A cylinder that balances a robot's arm pulls on its rod with oil on the rod's side only. Design its piston. Measure from the rod's end face, forward meaning toward the rod.

- Bore: 70 mm, honed steel.
- Rod: 40 mm, its end coned down to 36, with an M16 thread in the end face.
- Seal: a U-cup for a 70 mm bore and a 60 mm groove, 7 mm wide, facing the oil.
- Oil: 205 to 235 bar in front, air behind. It drives piston and rod backward together with 61 kN, and with 82 kN at the 315 bar where a disc bursts.
- Oil must not leak past the rod's end either.
- Room: 35 mm behind the rod's end face and 25 mm in front of it.
- Stroke: 316 mm.
- Quantity: 500 a year.

The oil tries to pull this piston off its rod, so one central M16 screw holds it, through a web 13 mm thick. The head sinks into a recess 26 mm wide and 17 mm deep and stays inside the rear face.

I turn it from continuous-cast ductile iron, whose graphite helps it to slide on steel. The outside is 69.92, or 0.04 mm of play a side. The seal's groove lies toward the rear, 7.4 wide for the 7 mm seal. That leaves a land of about 25 mm in front of it to guide the piston.

A pocket 8 mm deep and 40.06 across centres the piston on the rod. In its floor a face groove takes an O-ring at a radius of 14.5, inside the flat that the rod's cone leaves. It closes the leak along the screw. Oil still fills the pocket as far as this ring, which it presses against the groove's inner wall, 25 mm across. So it parts piston and rod over π/4 x (70² - 25²) = 3358 mm², with 79 kN at 235 bar and 106 kN at 315, more than the pull on the rod. The screw must therefore be of grade 12.9: 106 kN puts 675 MPa on its 157 mm², against a proof stress of 970, and a preload of 120 kN keeps the joint shut. The groove leaves 10.7 mm of web at the recess's edge, which shears over π x 26 x 10.7 = 874 mm², or 121 MPa at 106 kN. Both rims have 1 mm chamfers.

The part in CadQuery (millimetres):

```python
"""Piston."""

import cadquery as cq

GROOVE_W = 4
FACE_GROOVE = 2.3
BORE = 70
ROD_D = 40
PISTON_L = 30
PISTON_WEB, ROD_PILOT, PISTON_RING = 13, 8, 14.5

PISTON_SEAL = (60, BORE, 7)
PISTON_SEAL_Z = -PISTON_L + 5
SEAL_PLAY = 0.4

outside_r = (BORE - 0.08) / 2
pilot_r = (ROD_D + 0.06) / 2

# Half section in (r, z), with a lead-in chamfer at both ends
piston = (
    cq.Workplane("XZ")
    .polyline([
        (outside_r - 1, -PISTON_L),
        (outside_r, -PISTON_L + 1),
        (outside_r, ROD_PILOT - 1),
        (outside_r - 1, ROD_PILOT),
        (pilot_r + 0.5, ROD_PILOT),
        (pilot_r, ROD_PILOT - 0.5),
        (pilot_r, 0),
        (17.5 / 2, 0),
        (17.5 / 2, -PISTON_WEB),
        (26 / 2, -PISTON_WEB),
        (26 / 2, -PISTON_L + 0.5),
        (26 / 2 + 0.5, -PISTON_L),
    ])
    .close()
    .revolve(360, (0, 0), (0, 1))
)

seal_groove = (
    cq.Workplane("XY", origin=(0, 0, PISTON_SEAL_Z))
    .circle(BORE)
    .circle(PISTON_SEAL[0] / 2)
    .extrude(PISTON_SEAL[2] + SEAL_PLAY)
)

face_groove = (
    cq.Workplane("XY")
    .circle(PISTON_RING + GROOVE_W / 2)
    .circle(PISTON_RING - GROOVE_W / 2)
    .extrude(-FACE_GROOVE)
)

result = piston.cut(seal_groove).cut(face_groove)
```
